So that an operator can connect a drone's battery with one hand, its two power connectors are fixed to a rear leg. The leg is an 18 mm tube with a 3.4 mm hole running fore and aft; take that hole's centre as the datum. Each connector is a cylinder 11 mm across that lies fore and aft, with a 13.4 mm shoulder on one side and a ring nut of the same size on the other, made to grip a 10 mm thickness. They belong on the inboard side, one above the other along the leg, and nothing may reach more than 35 mm inboard of the leg's axis, where the battery strap passes. Plugging and pulling may take 100 N by hand. The place is wet with spray at times. Yearly need: 4,000.

Live connectors call for an insulating holder, and glass-filled nylon is also stiff enough for the pull. It is injection moulded, with two slides coring the ring for the leg.

The ring is 23.4 mm across and 14 mm long. Its seat is 18.15 mm at the middle and opens slightly toward both ends, so that the cores draw. Some play on the tube does no harm here, since an M3 screw through the leg's hole fixes both height and direction.

The two eyes stand 23 mm inboard and 17 mm apart. That leaves 3.6 mm between the 13.4 mm nuts, and the eyes' outer edge at 30.6 mm stays inside the 35 mm limit. They are 10 mm long, as the connectors need, with an 11.2 mm bore and a wall of 2 mm.

A pull of 100 N at 23 mm twists the ring with 2.3 N m. The cross screw takes that as about 130 N on each side of the tube. A web 5 mm thick and as high as the ring, 14 mm, joins the eyes to it, with 1 mm radii where it meets the ring. 100 N on one connector bends it flatwise at a lever of 11.6 mm, which gives 20 MPa, and with the twist from the eye's 8.5 mm offset the equivalent stress is about 25 MPa, where wet glass-filled nylon breaks near 110 MPa. A 3.2 mm web that is only 9.7 mm high at the ring would reach about 89 MPa, at a sharp corner, and be too weak for repeated plugging.

CAD program (FreeCAD, mm):

```python
"""Plug holder. A ring on a rear leg with two eyes for a pack's bullet connectors."""

import math
import FreeCAD as App
import Part
from FreeCAD import Vector

M3_CLEAR = 3.4
DRAFT = 1
LEG_D = 18
LEG_FIT = LEG_D + 0.15
HOLDER_D = 23.4
HOLDER_HALF = 7
PLUG_OFFSET = 23
PLUG_PITCH = 17
PLUG_D = 11
WEB_T = 5                        # carries the pull on a connector, flatwise
WEB_R = 1
UP = Vector(0, 0, 1)


def tan(a): return math.tan(math.radians(a))


def pin(at, way, d, length, draft=0):
    """A round boss or hole of diameter d where it starts."""
    if draft:
        return Part.makeCone(d / 2, d / 2 - length * tan(draft), length, at, way)
    return Part.makeCylinder(d / 2, length, at, way)


FITTING_HALF = 12.5              # to the seats of a cross screw's head and nut


def socket_bore(at, way, length):
    """The leg's seat, from its mouth inward to the ring's middle."""
    r = LEG_FIT / 2
    wide = r + length * tan(0.52)
    mouth = Part.makeCone(wide + 0.5, wide, 0.6, at, way)
    seat = Part.makeCone(wide, r, length - 0.6, at + way * 0.6, way)
    return mouth.fuse(seat)


def cross_boss(part, z, way):
    """Seats for a screw's head and nut on both sides of a fitting."""
    middle = Vector(0, 0, z)
    for s in (1, -1):
        part = part.fuse(pin(middle + way * (s * FITTING_HALF), way * -s, 7, 7, -2))
    return part.cut(pin(middle - way * 20, way, M3_CLEAR, 40))


part = pin(Vector(0, 0, -HOLDER_HALF), UP, HOLDER_D, 2 * HOLDER_HALF)
web = Part.makeBox(PLUG_OFFSET - 9, WEB_T, 2 * HOLDER_HALF, Vector(-PLUG_OFFSET, -WEB_T / 2, -HOLDER_HALF))
part = part.fuse(web).removeSplitter()
corners = [e for e in part.Edges
           if isinstance(e.Curve, Part.Line)
           and abs(e.tangentAt(e.FirstParameter).z) > 0.999
           and -HOLDER_D / 2 < e.CenterOfMass.x < 0]
part = part.makeFillet(WEB_R, corners)   # where the web meets the ring

for z in (-PLUG_PITCH / 2, PLUG_PITCH / 2):
    for s in (1, -1):
        part = part.fuse(pin(Vector(-PLUG_OFFSET, 0, z), Vector(0, s, 0), PLUG_D + 4.2, 5, DRAFT))
    part = part.cut(pin(Vector(-PLUG_OFFSET, -6, z), Vector(0, 1, 0), PLUG_D + 0.2, 12))

part = cross_boss(part, 0, Vector(0, 1, 0))
for s in (1, -1):
    part = part.cut(socket_bore(Vector(0, 0, s * HOLDER_HALF), Vector(0, 0, -s), HOLDER_HALF))

result = part.removeSplitter()
Part.show(result)
```
